Design the loose cover for a disposable culture dish; 20 million are needed a year, at 3 cents each or less.

**What it meets** (radii from the common axis)
- The dish's rim: flat, 88 mm outside, 0.8 mm thick, 13 mm above the bench. At least 6 mm of the dish's wall stays free above the bench.
- Racks and filling machines: 92.4 to 92.5 mm outside, 6 to 10.5 mm high, at least 5 mm deep inside, bore 1 to 3 mm wider than the rim.
- The next dish, 0.345 N filled. Its foot lands at radius 42.9 mm; its outer edge is at 43.8 mm, rounded R0.8.

**What it does**
- Keeps dust out but passes air, even when wet.
- Lifts off with under 0.1 N.
- Carries 14 N of stacked dishes.
- Centres the next dish within 2 mm, yet lets it slide off with under 0.5 N and 0.5 mm of lift. Friction is 0.4.
- Is clear, and bears ethanol wipes and irradiation.

Air must pass a wet rim, so the lid can't lie flat on it. Three ribs under the ceiling, 0.3 mm high and 120° apart, hold a slit open and cannot rock. They reach 3.6 mm in from the skirt, so they still cross the whole rim when the lid is pushed 1.2 mm aside. Their 0.55 mm crests carry the stack at about 11 MPa.

Clear polystyrene, injection moulded, serves the cost and forms the ribs in the same shot. With 92.5 mm outside, a 0.8 mm wall makes the bore 2.9 mm wider than the rim; 0.7 mm would make it 3.1 mm, too loose. The lid weighs 6.9 g and lifts with 0.07 N. The skirt's 3° draft releases the core and guides the lid on.

Round the top runs a bead 0.4 mm high. Its 30° inner flank stops the next foot after 1.3 mm (0.7 mm at the gate), and lets a push of about 0.29 N carry it over. The gate mark lies flush on a small flat in this bead, clear of the view.

The part in FreeCAD (millimetres):

```python
"""Lid. Open side up on its bead, as it is moulded."""

import FreeCAD as App
import Part
from FreeCAD import Vector
from math import radians, tan

WALL = 0.8  # skirt and top
FILLET_R = 0.4  # inside, where wall and panel meet, against cracks
LID_D = 92.5  # outside, at the skirt's edge
LID_H = 6.2
LID_DRAFT = 3
BEAD_W = 1.4  # raised round the top's edge; the foot of a stacked dish stands inside it
BEAD_H = 0.4
BEAD_R = 0.5  # rounds its crest and its root
BEAD_RAMP = 30  # inner flank: centres that foot, and lets a push slip it over
VENTS = 3
VENT_L = 4  # its outer end lies in the skirt
VENT_W = 0.6
VENT_H = 0.3  # the air gap over the rim
VENT_DRAFT = 5  # leaves a crest that bears a full stack at 11 MPa
VENT_R = 0.2  # at the root
GATE_SEAT = 1.3  # the flat that the gate mark lies on
SEAT_DRAFT = 5
LID_HEEL = LID_D / 2 - LID_H * tan(radians(LID_DRAFT))
BEAD_ROOT = LID_HEEL - BEAD_W
BEAD_TOE = BEAD_ROOT + BEAD_H / tan(radians(BEAD_RAMP))
LID_GATE = LID_HEEL - BEAD_W / 2
CEILING_Z = BEAD_H + WALL
LID_DEPTH = LID_H - CEILING_Z
CEILING_R = LID_D / 2 - WALL - LID_DEPTH * tan(radians(LID_DRAFT))


def gate_seat(x, height, ramp_angle):
    """A flat in the crest of a ring; inward it falls like the ring's flank, so that it can't snag in a stack."""
    inward, outward = height / tan(radians(ramp_angle)), height * tan(radians(SEAT_DRAFT))
    wires = []
    for center, radius in (
        (Vector(x, 0, 0), GATE_SEAT / 2),
        (Vector(x + (outward - inward) / 2, 0, height), (GATE_SEAT + inward + outward) / 2),
    ):
        # The second joint, at 75 degrees, lies hidden in the ring.
        wires.append(Part.Wire([
            Part.makeCircle(radius, center, Vector(0, 0, 1), 0, 75),
            Part.makeCircle(radius, center, Vector(0, 0, 1), 75, 360),
        ]))
    return Part.makeLoft(wires, True, True)


def slot(length, width, z):
    """Outline along x, centred, with round ends."""
    x, r = (length - width) / 2, width / 2
    return Part.Wire([
        Part.LineSegment(Vector(-x, -r, z), Vector(x, -r, z)).toShape(),
        Part.Arc(Vector(x, -r, z), Vector(x + r, 0, z), Vector(x, r, z)).toShape(),
        Part.LineSegment(Vector(x, r, z), Vector(-x, r, z)).toShape(),
        Part.Arc(Vector(-x, r, z), Vector(-x - r, 0, z), Vector(-x, -r, z)).toShape(),
    ])


def vent_rib():
    """Along x, its root blended into a pad that sinks into the ceiling."""
    pad = Part.Face(slot(VENT_L + 2 * VENT_R, VENT_W + 2 * VENT_R, 0)).extrude(Vector(0, 0, -VENT_R))
    inset = VENT_H * tan(radians(VENT_DRAFT))
    crest = slot(VENT_L - 2 * inset, VENT_W - 2 * inset, VENT_H)
    rib = pad.fuse(Part.makeLoft([slot(VENT_L, VENT_W, 0), crest], True, True))
    root_edges = [
        e for e in rib.Edges
        if abs(e.CenterOfMass.z) < 1e-4 and all(abs(v.Y) < (VENT_W + VENT_R) / 2 for v in e.Vertexes)
    ]
    return rib.makeFillet(VENT_R, root_edges)


def circles_at(shape, points):
    """The round edges that pass through these (radius, z) points."""
    return [
        e for e in shape.Edges
        if isinstance(e.Curve, Part.Circle)
        and any(abs(e.Curve.Radius - r) < 1e-4 and abs(e.Curve.Center.z - z) < 1e-4 for r, z in points)
    ]


rim = LID_D / 2
heel, toe, root, corner = (LID_HEEL, 0), (BEAD_TOE, 0), (BEAD_ROOT, BEAD_H), (CEILING_R, CEILING_Z)
rib, seat = vent_rib(), gate_seat(LID_GATE, BEAD_H, BEAD_RAMP)

points = [(0, BEAD_H), root, toe, heel, (rim, LID_H), (rim - WALL, LID_H), corner, (0, CEILING_Z), (0, BEAD_H)]
section = Part.Face(Part.makePolygon([Vector(x, 0, z) for x, z in points]))
lid = section.revolve(Vector(0, 0, 0), Vector(0, 0, 1), 360)
lid = lid.makeFillet(BEAD_R, circles_at(lid, [heel, toe, root]))
lid = lid.makeFillet(FILLET_R, circles_at(lid, [corner]))

# Vent ribs run from inside the skirt across the base's rim.
rib.translate(Vector(CEILING_R + WALL / 2 - VENT_L / 2, 0, CEILING_Z))
ribs = [rib.rotated(Vector(0, 0, 0), Vector(0, 0, 1), i * 360 / VENTS) for i in range(VENTS)]

result = lid.fuse([seat] + ribs).removeSplitter()
Part.show(result)
```
